The last link of a robot arm joins its bend axis B to its tool axis T, at right angles. B's actuator has its output face in the plane y = 0, centred on the origin, with six M4 on a 42 mm circle, a 4 mm dowel and a 32 mm tube head 7 mm proud. The barrel that holds this actuator is 112 mm across and lies at y below 0. The link swings ±110° round it.

T runs along x at y = -17 mm, with its output face at x = 186 mm. Its actuator has an 84 mm flange seated 20 mm behind that face, on six M3 on a 74 mm circle; a 64 mm motor reaches back to x = 100 mm. The tool flange's skirt covers the last 10 mm behind the output face. Four greased 4 mm cables come through B and go on to T. The peak torque is 70 N m on either axis. For 80 links a year.

Two hollow shapes meet here: a 112 mm barrel over B and a 110 mm tube round T's motor. The tube's closed end starts at x = 64 mm, 8 mm clear of the neighbouring barrel's 56 mm radius. Its open rim stops 11 mm behind T's output face, which leaves a 1 mm running gap to the tool flange's skirt.

Strength is no problem. In a tube of 110 mm outside and 100 mm inside, 70 N m of bending gives 1.7 MPa. The neck between barrel and tube is weaker, since the window leaves it open on one side and T's 70 N m twists it. Its wall is at least 6 mm thick and runs some 150 mm round the section, so the shear is at most 3 x 70,000 / (150 x 6²) = 39 MPa. A356 yields in shear at about 48 MPa even as cast. The 5 mm wall is there because sand casting fills it reliably.

A large window opposite B lets in the six hub screws and the cables, and a screwed cover closes it. Two M6 ports in the barrel let the cables be greased again without taking that cover off. A plug with a 12 mm collar and a bonded seal closes each port. On the bare round barrel it couldn't seal, because that falls away 0.3 mm under the collar's edge. So a 13 mm flat is milled round each port, 0.5 mm deep from the cast skin, which leaves 4.5 mm of wall for the thread.

I choose a cored sand casting in A356, since milling from solid could not reach round the corner inside. Seats and bores are then milled, so that T stands square to B.

The model, in CadQuery:

```python
"""Bend link."""

import math
import cadquery as cq

SEAM = 1  # running gap between two links
LEAD = 0.5  # lead-in chamfer
DRAFT = 0.02  # slope of a core print
PRINT = 25  # length of a core print
NOTCH_D, NOTCH_DEPTH = 7, 1.5  # the zero marks
SEAM_W, SEAM_DEPTH = 2, 0.8  # the seams round the barrels are cast in

# The size 17 actuator
FLANGE, PCD, BOLT, COUNT = 84, 74, 3, 6
BODY, RISE = 64, 20
OUT_PCD, OUT_CLEAR, OUT_HEAD = 42, 4.5, 7
PILOT, WEB = 32, 8
DOWEL_D = 4
RING = 2 * BOLT + 2  # thickness of the link's seat ring
HALF_PITCH = 180 / COUNT  # the angle of the dowel and of the first flange screw

PORT_THREAD = 6
PORT_SEAT, PORT_FLAT = 13, 0.5  # diameter and depth of the flat on which a port's plug seals
LINK_WALL = 5
WRIST_TUBE = 112
TOOL_TUBE = 110
T_FACE = 186
CRANK = 17
BEND_PORT_Y = 36
BEND_SEAM = 160
BEND_PAD, BEND_PAD_Z = ((110, 43, 5), (56, 43, 5), (56, 27, 5), (110, 27, 5)), 49
BEND_SIDE = 56
BEND_FLOOR = 64
TOOL_SKIRT = 10
COVER_RIM, COVER_BOLT, COVER_PITCH = ((0, 0, 54), (92, 0, 40)), 4, 0.7
# evenly spaced round the cover's rim, 7 mm inside its edge
COVER_SCREWS = [(-47, 0), (-18.6, -43.2), (35.2, -42.1), (89.2, -33.8),
                (125, 0), (89.2, 33.8), (35.2, 42.1), (-18.6, 43.2)]

ACROSS = cq.Plane((0, 0, 0), (1, 0, 0), (0, 1, 0))
HUB_FACE = cq.Plane((0, 0, 0), (1, 0, 0), (0, -1, 0))
BEND_COVER_AT = cq.Plane((0, BEND_SIDE, 0), (1, 0, 0), (0, 1, 0))


def socket_plane(z):
    """A plane across the tool tube, z from the joint's face."""
    return cq.Plane((T_FACE + z, -CRANK, 0), (0, 1, 0), (1, 0, 0))


T_SOCKET = socket_plane(0)
T_RIM = socket_plane(-TOOL_SKIRT - SEAM)
T_SEAT = socket_plane(-RISE)


def spun(outline, at):
    """The solid of revolution of a closed outline of (radius, z)."""
    solid = cq.Workplane("XZ").polyline(outline).close().revolve(360, (0, 0, 0), (0, 1, 0))
    return solid.rotate((0, 0, 0), (0, 0, 1), 37).val().moved(at.location)


def hull(circles, inset=0):
    """The outline that wraps circles (x, y, r), listed anticlockwise."""
    normals = [math.atan2(b[1] - a[1], b[0] - a[0]) - math.acos((a[2] - b[2]) / math.dist(a[:2], b[:2]))
               for a, b in zip(circles, (*circles[1:], circles[0]))]
    outline = cq.Workplane("XY")
    for i, (x, y, r) in enumerate(circles):
        start, end = normals[i - 1], normals[i]
        turns = [start + f * ((end - start) % math.tau) for f in (0, 0.5, 1)]
        a, b, c = [(x + (r - inset) * math.cos(t), y + (r - inset) * math.sin(t)) for t in turns]
        outline = outline.lineTo(*a) if i else outline.moveTo(*a)
        outline = outline.threePointArc(b, c)
    return outline.close().val()


def tub(circles, levels, at):
    """A faceted body on one outline; levels are (z, inset)."""
    return cq.Solid.makeLoft(
        [hull(circles, inset).moved(at.location * cq.Location((0, 0, z))) for z, inset in levels], True)


def bored(at, d, depth):
    r = d / 2
    return spun([(0, 0.1), (r + LEAD + 0.1, 0.1), (r, -LEAD), (r, -depth), (0, -depth)], at)


def tool_tube(inset, end):
    r, floor = TOOL_TUBE / 2 - inset, BEND_FLOOR - T_FACE + inset
    return spun([(0, floor), (4, floor), (r - 6, floor + 6), (r, floor + 12), (r, end), (0, end)], T_SOCKET)


def bend_link_skin():
    r, z = TOOL_TUBE / 2, BEND_SEAM - T_FACE
    seam = spun([(r - SEAM_DEPTH, z), (r + SEAM_DEPTH, z - SEAM_W), (r + SEAM_DEPTH, z + SEAM_W)], T_SOCKET)
    return (
        cq.Workplane(ACROSS).circle(WRIST_TUBE / 2).extrude(BEND_SIDE)
        .union(tool_tube(0, -TOOL_SKIRT - SEAM))
        .cut(seam)
        .union(tub(COVER_RIM, [(0, 0), (-36, 0), (-50, 12), (-53, 38)], BEND_COVER_AT))
        .union(tub(BEND_PAD, [(-BEND_PAD_Z, 0), (0, -2), (BEND_PAD_Z, 0)], cq.Plane.named("XY")))
    )


def bend_link_core():
    depth, land = 12, 9
    # The opening under the cover, and the bosses for the screws
    window = tub(COVER_RIM, [(-depth, land), (PRINT, land + DRAFT * (depth + PRINT))], BEND_COVER_AT)
    bosses = (
        cq.Workplane(BEND_COVER_AT).workplane(offset=-4 * COVER_BOLT)
        .pushPoints(COVER_SCREWS).circle(1.5 * COVER_BOLT).extrude(4 * COVER_BOLT + 2.5)
    )
    return (
        cq.Workplane(ACROSS).workplane(offset=WEB + 2)
        .circle(WRIST_TUBE / 2 - LINK_WALL).extrude(BEND_SIDE - 10 - WEB - 2)
        .union(tool_tube(LINK_WALL, -RISE - RING))
        .union(tub(COVER_RIM, [(-8, LINK_WALL), (-34, LINK_WALL + 1), (-44, 16)], BEND_COVER_AT))
        .union(window)
        .cut(bosses)
    )


casting = bend_link_skin().cut(bend_link_core())

# The cover's threads
r, core, full = COVER_BOLT / 2, COVER_BOLT - COVER_PITCH, 2 * COVER_BOLT + 1.5
deep = full + 2 * COVER_PITCH
tap = spun([(0, 0.1), (r, 0.1), (r, -full), (core / 2, -full), (core / 2, -deep), (0, -deep - 0.18 * core)],
           cq.Plane.named("XY"))
casting = casting.cut(
    cq.Workplane(BEND_COVER_AT).pushPoints(COVER_SCREWS).eachpoint(lambda loc: tap.moved(loc), True))

# The face that bolts to an actuator's output
back_face = cq.Workplane(ACROSS).workplane(offset=WEB).circle((OUT_PCD + OUT_HEAD + 3) / 2).extrude(6)
casting = (
    casting
    .cut(back_face)
    .cut(bored(HUB_FACE, PILOT, WEB + 4))
    .copyWorkplane(cq.Workplane(HUB_FACE))
    .polarArray(OUT_PCD / 2, 0, 360, COUNT).circle(OUT_CLEAR / 2).cutBlind(-WEB - 1)
    .copyWorkplane(cq.Workplane(HUB_FACE))
    .polarArray(OUT_PCD / 2, -HALF_PITCH, 360, 1).circle(DOWEL_D / 2).cutBlind(-WEB - 1)
)

# The seat of an actuator: room for its flange, centring bore and threads
casting = (
    casting
    .cut(bored(T_RIM, FLANGE + 2, RISE - TOOL_SKIRT - SEAM))
    .cut(bored(T_SEAT, BODY, RING + 1))
    .copyWorkplane(cq.Workplane(T_SEAT))
    .polarArray(PCD / 2, HALF_PITCH, 360, COUNT).circle(BOLT / 2).cutBlind(-RING - 1)
)

# Lined up across the seam, the zero marks show the motor turn in which zero lies
hub_mark = WRIST_TUBE / 2 - NOTCH_DEPTH + NOTCH_D / 2
tool_mark = TOOL_TUBE / 2 - NOTCH_DEPTH + NOTCH_D / 2
casting = (
    casting
    .copyWorkplane(cq.Workplane(HUB_FACE))
    .pushPoints([(0, hub_mark), (0, -hub_mark)]).circle(NOTCH_D / 2).cutBlind(-3)
    .copyWorkplane(cq.Workplane(T_RIM))
    .pushPoints([(tool_mark, 0)]).circle(NOTCH_D / 2).cutBlind(-8)
)

# On flats on both sides of the barrel; the harness is greased through them
for side in (1, -1):
    port = cq.Plane((0, BEND_PORT_Y, side * (WRIST_TUBE / 2 - PORT_FLAT)), (1, 0, 0), (0, 0, side))
    casting = (
        casting
        .cut(cq.Workplane(port).circle(PORT_SEAT / 2).extrude(2))
        .cut(cq.Workplane(port).circle(PORT_THREAD / 2).extrude(-9))
    )

result = casting
```
